A toy robot shuffles on small plastic rollers, and this part gives them grip on tables and hard floors. The roller's rim is 12 mm across and 5 mm wide, with a toothed wheel 13.6 mm across on one side that must stay off the floor; the axle is 8 mm above the floor. The toy weighs about 3 N, but a child leaning on it can put 45 N on one roller. With four to a robot, 400,000 are needed a year.

The axle's height asks for 16 mm across. That leaves a ring about 2 mm thick, which stands 1.2 mm proud of the toothed wheel.

TPE grips like rubber but is injection moulded in a short cycle, with no curing, which matters at 400,000 a year.

The bore is 11.7 mm, so the ring stretches by 2.6% onto the 12 mm rim and holds itself without glue. At 4.7 mm it is a little narrower than the rim and doesn't hang over its open edge. The toothed wheel keeps it from creeping off on the other side.

Both tread edges are rounded by 0.8 mm. The mould parts in the middle of the tread, so each half of the ring draws freely, and the pin gate is on the side, off the running surface.

The part in CadQuery (millimetres):

```python
"""Tyre."""

import cadquery as cq

TYRE_D, TYRE_W, ROLLER_D, ROLLER_W, RATCHET_W = 16, 4.7, 12, 7.3, 2.3

inside, top = ROLLER_D / 2 - 0.15, ROLLER_W / 2 - RATCHET_W

result = (
    cq.Workplane("XY", origin=(0, 0, top - TYRE_W))
    .circle(TYRE_D / 2)
    .extrude(TYRE_W)
    .faces("|Z")
    .edges()
    .fillet(0.8)
    .faces(">Z")
    .workplane()
    .hole(2 * inside)
)
```
